Two lift feet of a warehouse robot must stand lower than its 4 mm floor plate, and this part carries them. Heights are from the ground, x from the robot's middle, y from its centreline. The floor plate lies at 35 to 39 mm, with an opening 1,045 mm long from y 91 to 252. Each foot, 62 mm wide, stands at height 19 on y 152, from x 128 to 482 at either end, and presses down with up to 10 kN. Four M6 screws hold it from below, at x 140 and 462, y 133 and 171. Cross walls 6 mm thick are welded into the part across its width, from x 75 to 81 and from 516 to 522 at either end.

Nothing may hang below 12 mm. Three neighbours need room: a motor with gearbox that dips to 21 mm at x ±40, y 98 to 258; a brake that dips to 36 mm at x ±13, y 64 to 98; and casters sweeping a 73.5 mm radius about x ±420, y 296. The floor is damp at times. We need 200 a year.

The feet need a flat seat 20 mm below the floor plate's top, joined to it. A channel 1,044 mm long, folded from one sheet, does that: its two upright sides stiffen it and end flush with the floor plate, where they are welded. The inner side runs the whole length. The outer one is missing for 100 mm at the gearbox and 128 mm at each caster, 356 mm in all; beside the casters the bottom hangs on the inner side and on the cross wall at the end.

I take 5 mm S235, laser cut and bent. The screw heads have to be sunk, and an M6 countersink is 3.4 mm deep, so 1.6 mm of straight hole remains under the head. The underside comes to 19 - 5 = 14 mm, inside the limit. The bends have a 5 mm inside radius, and the 160 mm outside width leaves about 1 mm in the opening for fitting.

The moving neighbours are cleared by cut-outs. The gearbox gets a 100 mm gap through the outer side and the edge of the bottom. The brake gets a notch 5 mm deep in the inner side's top edge. Each caster gets a tapered bay reaching in to y 221. The corners in the bottom are rounded. Powder coating keeps off the damp, with the threads and seats of the welded chassis masked.

CAD program (OpenSCAD, mm):

```openscad
// Tray.

$fn = 96;

CLEAR = 35;
PLATE = 4;
THICK = 6;
FLOOR = CLEAR + PLATE;
TRAY_LOW = 14;
TRAY_T = 5;
TRAY_Y = [91, 251];
BAY_X = [81, 516];
END_X = BAY_X[1] + THICK;
CASTER_AT = [420, 296];
LIFT_Y = 152;
FIXED_X = 462;
FOOT_SCREWS = [for (x = [140, FIXED_X], y = [-19, 19]) [x, y]];
SIDES = [1, -1];
eps = 0.01;

inner = TRAY_Y[0];
outer = TRAY_Y[1];

// Trough with rounded lower corners, open-ended upwards.
module trough(radius) {
    bend = 2 * TRAY_T;
    offset(r = radius)
        translate([inner + bend, TRAY_LOW + bend])
            square([outer - inner - 2 * bend, FLOOR]);
}

// Section of the bent sheet, in (y, z).
module section() {
    intersection() {
        difference() {
            trough(2 * TRAY_T);
            trough(TRAY_T);
        }
        translate([inner, TRAY_LOW])
            square([outer - inner, FLOOR - TRAY_LOW]);
    }
}

// Room for a caster: a notch with sloping shoulders.
module caster_notch() {
    slope = atan2(238 - 221, 64 - 26);
    hull() {
        translate([-64, 260])
            square([128, 10]);
        for (s = SIDES) {
            translate([s * (64 - 4), 238 + 4 * tan((90 - slope) / 2)])
                circle(r = 4);
            translate([s * (26 - 20 * tan(slope / 2)), 221 + 20])
                circle(r = 20);
        }
    }
}

// Hole for an M6 ISO 10642 screw, with its head at z = 0 and its shank upwards.
module countersink(depth) {
    hole = 3.3;
    head = 1.12 * 6;
    translate([0, 0, -eps]) {
        cylinder(r = hole, h = depth + 2 * eps);
        cylinder(r1 = head + eps, r2 = hole, h = head - hole + eps);
    }
}

difference() {
    rotate([90, 0, 90])
        linear_extrude(2 * END_X, center = true)
            section();

    // the gearbox droops here
    linear_extrude(50)
        offset(r = 4) offset(delta = -4)
            translate([-50, outer - 17])
                square([100, 27]);

    // and the brake here
    translate([-20, inner - 2 * PLATE, CLEAR - 1])
        cube([40, 4 * PLATE, FLOOR - CLEAR + 1 + eps]);

    for (s = SIDES)
        translate([s * CASTER_AT[0], 0, 0])
            linear_extrude(50)
                caster_notch();

    for (p = FOOT_SCREWS, s = SIDES)
        translate([s * p[0], LIFT_Y + p[1], TRAY_LOW])
            countersink(TRAY_T);
}
```
